- Joins a vacuum gripper to a robot's tool face; one per robot, 600 a year.
- Datum: centre of the tool face.
- Tool face: 63 mm rim standing 6 mm high, four M6 threads 10 mm deep on a 50 mm circle at 45°, and a 6 mm dowel at 180° on the same circle, standing 4 mm proud.
- Gripper beam: 28 mm wide, 14 mm thick, lying across the centre through the dowel's direction. Four M4 × 25 screws come through it from the front at ±25 mm along and ±8 mm across.
- The beam lies partly over the M6 positions.
- Static moment at the tool face is 11 N m, from the gripper and a 3 kg carton.
- It must go back in the same place after removal. Indoor use.

The gripper has to return to one position, so the adapter locates on the tool face's rim and dowel, not on its screws. It is a 70 mm disc, 18 mm thick, turned from 6061-T6 bar and milled from both faces.

At the back, a 63 mm recess 3 mm deep fits over the rim, and a 6.1 mm hole takes the dowel. At the front, a slot 28.2 mm wide and 2 mm deep keeps the beam from turning. Along the slot, the M4 screws alone wouldn't place the beam: its 4.5 mm screw holes would let it go back up to 0.5 mm from where it was, and it would also fit turned half round. So a 4 × 10 mm dowel is pressed 6 mm into the slot's floor, 12 mm along and 8 mm across from the centre, and stands 4 mm proud. The beam's designer is asked for a 4.1 mm hole, 5 mm deep, in the beam's back at X = 12, Y = 8 on the program's axes. That leaves 0.1 mm of play along the slot, and a beam turned half round stays 4 mm off the slot's floor.

The M6 screws go in first. Their 11 mm counterbores leave 4.5 mm of metal under the heads, so a 12 mm screw engages 7.5 mm. The heads end 2.5 mm below the slot's floor, clear of the beam. The M4 threads run through the 13 mm between slot and recess. With the carton turned so that the 11 N m acts across the beam, each loaded screw pulls 11 / 0.016 / 2 = 340 N, which is light for M4.

The model, in build123d:

```python
"""Tool adapter. It is centred on the tool flange's rim and clocked by its dowel; the beam lies in the slot across its front, placed by a second dowel.

The origin is the centre of the adapter's back, 3 mm to the robot's side of the tool face, which lies at Z = -3.
Z points to the robot, and X runs along the beam, away from the tool's dowel."""

import math
from build123d import *

PIN_DEPTH = 5
PIN_PLAY = 0.2
LEAD_IN = 0.5
TOOL_RIM = 63
TOOL_CIRCLE = 50
TOOL_PIN = 6
ADAPTER, ADAPTER_D, ADAPTER_RECESS, ADAPTER_SLOT, BOLT_SEAT = 18, 70, 3, 2, 7.5
MANIFOLD = (28, 14)
BEAM = (166, *MANIFOLD)
BEAM_SCREWS = (50, 16)
BEAM_BACK = ADAPTER - ADAPTER_SLOT
BEAM_SLOT = BEAM[1] + PIN_PLAY
ADAPTER_PIN = TOOL_PIN + 0.1
BEAM_PIN, BEAM_PIN_HOLE, BEAM_PIN_AT = 4, 7, (12, 8)  # dowel 4 x 10, pressed 6 deep; off centre, so that the beam fits one way round
CLEAR = {2.5: 2.7, 3: 3.4, 4: 4.5, 5: 5.5, 6: 6.6, 8: 9}
HEAD_BORE = {3: 6.5, 6: 11}
UP, DOWN = (Align.CENTER, Align.CENTER, Align.MIN), (Align.CENTER, Align.CENTER, Align.MAX)
HERE = Location()


def polar(d, angle):
    return d / 2 * math.cos(math.radians(angle)), d / 2 * math.sin(math.radians(angle))


def circle(d, count, start=0):
    return [polar(d, start + 360 * k / count) for k in range(count)]


def grid(width, height, middle=(0, 0)):
    return [(middle[0] + x * width / 2, middle[1] + y * height / 2) for x in (-1, 1) for y in (-1, 1)]


def chamfered(points):
    """A closed outline of (r, z); a third number chamfers that corner."""
    out = []
    for before, corner, after in zip(points[-1:] + points, points, points[1:] + points[:1]):
        if len(corner) == 2:
            out.append(corner)
            continue
        for other in (before, after):
            share = corner[2] / math.dist(corner[:2], other[:2])
            out.append(tuple(c + (o - c) * share for c, o in zip(corner[:2], other)))
    return out


def half_section(points, place=HERE):
    with BuildSketch(Plane(place * Plane.XZ.location)) as sketch:
        with BuildLine():
            Polyline(chamfered(points), close=True)
        make_face()
    return sketch.sketch


def rods(d, z0, z1, spots=((0, 0),), place=HERE, mode=Mode.ADD):
    with Locations([place * Pos(x, y, min(z0, z1)) for x, y in spots]):
        Cylinder(d / 2, abs(z1 - z0), align=UP, mode=mode)


def holes(d, z0, z1, spots=((0, 0),), place=HERE):
    rods(d, z0, z1, spots, place, Mode.SUBTRACT)


def cones(d0, d1, z0, z1, spots=((0, 0),), place=HERE, mode=Mode.SUBTRACT):
    with Locations([place * Pos(x, y, z0) for x, y in spots]):
        Cone(d0 / 2, d1 / 2, z1 - z0, align=UP, mode=mode)


TOOL_BOLTS, TOOL_PINS = circle(TOOL_CIRCLE, 4, 45), [polar(TOOL_CIRCLE, 180)]
BEAM_SPOTS = grid(*BEAM_SCREWS)
ADAPTER_PROFILE = [(0, -ADAPTER), (ADAPTER_D / 2, -ADAPTER, LEAD_IN), (ADAPTER_D / 2, 0, LEAD_IN), (0, 0)]

with BuildPart() as piece:
    revolve(half_section(ADAPTER_PROFILE), Axis.Z)
    holes(TOOL_RIM, 0, -ADAPTER_RECESS)
    cones(TOOL_RIM, TOOL_RIM + 2 * LEAD_IN, -LEAD_IN, 0)
    with Locations((0, 0, -BEAM_BACK)):
        Box(ADAPTER_D + 2, BEAM_SLOT, ADAPTER_SLOT, align=DOWN, mode=Mode.SUBTRACT)
    holes(CLEAR[6], 0, -ADAPTER, TOOL_BOLTS)
    holes(HEAD_BORE[6], -ADAPTER, -BOLT_SEAT, TOOL_BOLTS)
    holes(ADAPTER_PIN, 0, -ADAPTER_RECESS - PIN_DEPTH, TOOL_PINS)
    holes(4, -ADAPTER_RECESS, -BEAM_BACK, BEAM_SPOTS)
    holes(BEAM_PIN, -BEAM_BACK, -BEAM_BACK + BEAM_PIN_HOLE, [BEAM_PIN_AT])

result = piece.part
```
